One gearmotor opens and closes both arms of a tree sprayer. This gear takes its torque through a slip clutch and passes it to two neighbours, an acetal gear and a PA12 gear. Five are needed a year.

Heights are from the lower face of the gear row. Both neighbours have 31 teeth of module 1.5 at 20°, between 0 and 10 mm, and their axes are 46.5 mm from this one. All must turn at the same speed.

The clutch stands on the motor's shaft. Its flange is 30 mm across from 0 to 11 mm; above that is a 20.97 mm seat up to 15 mm. A 30 mm pressure ring comes down at 16 mm, and grips whatever lies between it and the flange. It slips at 4 N m, and the gear must then turn freely on the seat.

The gears run dry in lime spray at about 10 rpm.

Equal speed at 46.5 mm centres means 31 teeth here too. The teeth are 10 mm wide and thinned by 0.15 mm for backlash, since lime and damp nylon both take up room. At slip the tooth force is 4 / 0.02325 = 172 N, and with a form factor of 0.36 the root stress is 172 / (10 x 1.5 x 0.36) = 32 MPa.

The clutch goes inside the gear to save height. A 31 mm recess, 11 mm deep, swallows the flange. Above it a 5 mm web with a 21 mm bore sits on the clutch's seat and is gripped from both sides. A 38 mm hub carries the web up to 16 mm, where the pressure ring meets it. Nearly 6 mm of metal remain between recess and tooth roots.

Stainless 303 gives the linings a hard, rust-free face and differs from both plastic neighbours. Recess and bore are turned in one chucking, so the web runs true; then the teeth are hobbed.

The part in CadQuery (millimetres):

```python
"""Pinion. Its web is gripped between the slip clutch's linings."""

import math
import cadquery as cq

MODULE = 1.5
GEAR_TEETH = 31
GEAR_W = 10
BACKLASH = 0.15
GEAR_PITCH = MODULE * GEAR_TEETH
LIMITER_D = 30
LIMITER_FLANGE = 11
LIMITER_SEAT = 21
PINION_HUB, PINION_L = 38, 16


def polar(r, angle):
    return r * math.cos(math.radians(angle)), r * math.sin(math.radians(angle))


def gear_teeth():
    """Involute teeth on z = 0, the first on +x."""
    pitch_r = GEAR_PITCH / 2
    base, tip, root = pitch_r * math.cos(math.radians(20)), pitch_r + MODULE, pitch_r - 1.25 * MODULE

    def involute(r):
        return math.degrees(math.tan(math.acos(base / r)) - math.acos(base / r))

    def half(r):
        return math.degrees((math.pi * MODULE / 2 - BACKLASH) / GEAR_PITCH) + involute(pitch_r) - involute(r)

    step = 360 / GEAR_TEETH
    foot = half(base) + 0.9
    outline = cq.Workplane("XY").moveTo(*polar(root, foot - step))
    for k in range(GEAR_TEETH):
        right, left = (
            [polar(r, k * step + s * half(r)) for r in (base, pitch_r, tip)] for s in (-1, 1)
        )
        outline = (
            outline.lineTo(*polar(root, k * step - foot))
            .lineTo(*right[0])
            .threePointArc(right[1], right[2])
            .lineTo(*left[2])
            .threePointArc(left[1], left[0])
            .lineTo(*polar(root, k * step + foot))
        )
    return outline.close().extrude(GEAR_W)


PINION_RECESS = LIMITER_D + 1

hub = cq.Workplane("XY").circle(PINION_HUB / 2).extrude(PINION_L).faces(">Z").edges().chamfer(0.5)

result = (
    gear_teeth()
    .union(hub)
    .faces("<Z")
    .workplane(origin=(0, 0, 0))
    .cboreHole(LIMITER_SEAT, PINION_RECESS, LIMITER_FLANGE)
)
```
